This part fills the gap between a vehicle's drive wheel and the opening in its skin, so that no hand or cable gets in from the side.

Measured from the axle and, inboard, from the skin's face at axle height. The skin leans in by 3 degrees going up.

- Skin opening: R128 above the axle, with nearly upright sides below.
- Wheel: 180 mm diameter, from 5 to 55 mm inboard. It moves 8.4 mm up and down, and must draw off sideways with this part in place.
- Skirt: M5 threads 143 mm before and behind the axle, 40 mm below it, on a face 5 mm inboard.
- A steel bracket, 64 mm wide, ends 17 mm inboard, 118 to 123 mm above the axle. Pass outboard of it or below it.
- The floor is 90 mm below the axle; keep 20 mm off it.
- The vehicle's steel floor plate has its top 60 mm below the axle. It starts 92 mm before and behind the axle and reaches out to the skirt's face. Stay above it.
- 3,000 a year.

The wheel needs 90 + 8.4 mm of radius, so I set the inner edge at R104. With the lean, that leaves 13 mm above the wheel at rest and nearly 5 mm at full travel. The wheel also passes through it sideways.

From a rim that fills the R128 opening with a seam of 0.4 to 0.9 mm, the face dishes in by 12 mm to R104. A collar then runs on to 36 mm deep and hides the space above the tyre. The dish stiffens the ring and passes outboard of the steel bracket. The rim runs straight down on both sides to 54 mm below the axle, 36 mm above the floor, and the dish and the collar follow the wheel at R104 down to the same level. The collar's inboard ends lie 2 mm lower, and clear the floor plate by 4 mm.

This keeps the slot round the tyre 13 to 14 mm wide. Measured level at the feet, it is 17 mm; a collar with straight sides would leave 32 mm there, where the turning tyre can draw in fingers or a cable.

A slot of 13 to 14 mm still lets in fingers and a thin cable. So a self-adhesive nylon brush strip, 12 mm high and 440 mm long on a back 9 mm wide, goes inside the collar, right behind its outboard edge. It ends 1 to 3 mm from the tyre at rest, and its bristles bend where the wheel rises into them. The brush turns a cable away, but a finger can still push through it to the tyre, so I ask the skin's designer for a warning sign against crushed hands, 50 mm high, beside each wheel.

Two ears, 2.5 mm thick, lie on the skirt and take the M5 screws.

I mould it in ABS, drawn square to the rim's face, 3 degrees off the axle; along the axle itself, the rim would catch at the crown. The ears' holes are cored along the same line, which costs them 0.13 mm. The collar widens inward by about 3 degrees, and its wall thins from 3.6 to 2 mm, which gives draft on both sides without slides.

The model, in CadQuery:

```python
"""Wheel arch.

The origin is where the axle's line meets the skin's face; x runs along the vehicle, y up the leaning skin, and z out of it.
HALF_WIDTH and the heights named _Z are the vehicle's, from its middle and from the floor.
"""

import math
import cadquery as cq

END_R, END_ANGLE, CORNER_R = 780, 18, 117
HALF_WIDTH = CORNER_R + (END_R - CORNER_R) * math.sin(math.radians(END_ANGLE))
LEAN = 3
WALL = 3
SEAM = 0.3
SHELL_Z = 70
ARCH_R, ARCH_INNER_R, ARCH_DISH, ARCH_DEPTH = 128, 104, 12, 36
ARCH_SCREW_Y, ARCH_SCREW_Z = 143, 50
SKIRT_IN = 6
WHEEL_D = 180
AXLE_Z = WHEEL_D / 2
CLEAR = {3: 3.4, 4: 4.5, 5: 5.5, 6: 6.6, 8: 9}
RIGHT = (1, 0, 0)


def tan(angle):
    return math.tan(math.radians(angle))


def at(x, y, z, way):
    """A place whose z points along way; if that is level, its y points up."""
    return cq.Location(cq.Plane((x, y, z), (0, 1, 0), way))


def lean(z, inward=0):
    """A point of a section through the skin: how far out from the plan's outline, and how high."""
    return -(z - SHELL_Z) * tan(LEAN) - inward, z


ARCH = at(HALF_WIDTH + lean(AXLE_Z)[0], 0, AXLE_Z, (1, 0, tan(LEAN)))


def arched(section, foot):
    """A section (radius, z) led over the wheel and down both sides."""
    face = cq.Workplane("XZ").polyline(section).close()
    leg = cq.Workplane("XZ").polyline(section).close().extrude(foot)
    return face.revolve(180, (0, 0, 0), (0, 1, 0)).union(leg).union(leg.mirror("YZ"))


ARCH_FOOT = AXLE_Z - 36
ARCH_EAR = ARCH.inverse * at(HALF_WIDTH - SKIRT_IN, ARCH_SCREW_Y, ARCH_SCREW_Z, RIGHT)

outer, inner = ARCH_R - SEAM, ARCH_INNER_R
rim = [(outer - 0.2, 0), (outer - 3.5, 0), (outer - WALL, -9), (outer, -9)]
dish = [(outer + 12, 0), (outer - 5, 0), (inner, -ARCH_DISH), (inner + 1.2, -ARCH_DEPTH), (inner + 3.2, -ARCH_DEPTH),
        (inner + 3.6, -ARCH_DISH - 1.4), (outer - 4.3, -WALL), (outer + 12, -WALL)]

# trims the dish to the rim and the feet
edge = outer - 2
trim = (
    cq.Workplane("XY", origin=(0, 0, 1))
    .moveTo(edge, 0)
    .threePointArc((0, edge), (-edge, 0))
    .lineTo(-edge, -ARCH_FOOT)
    .lineTo(edge, -ARCH_FOOT)
    .close()
    .extrude(-ARCH_DEPTH - 2)
)

ear = (
    cq.Workplane(cq.Plane(ARCH_EAR))
    .polyline([(outer - 1 - ARCH_SCREW_Y, -12), (9, -9), (9, 9), (outer - 1 - ARCH_SCREW_Y, 12)])
    .close()
    .moveTo(0, 0)
    .circle(CLEAR[5] / 2)
    .extrude(2.5)
)

result = (
    cq.Workplane("XZ")
    .polyline(dish)
    .close()
    .revolve(360, (0, 0, 0), (0, 1, 0))  # with the collar, which carries the brush strip inside
    .intersect(trim)
    .union(arched(rim, ARCH_FOOT))
    .union(ear)
    .union(ear.mirror("YZ"))
)
```
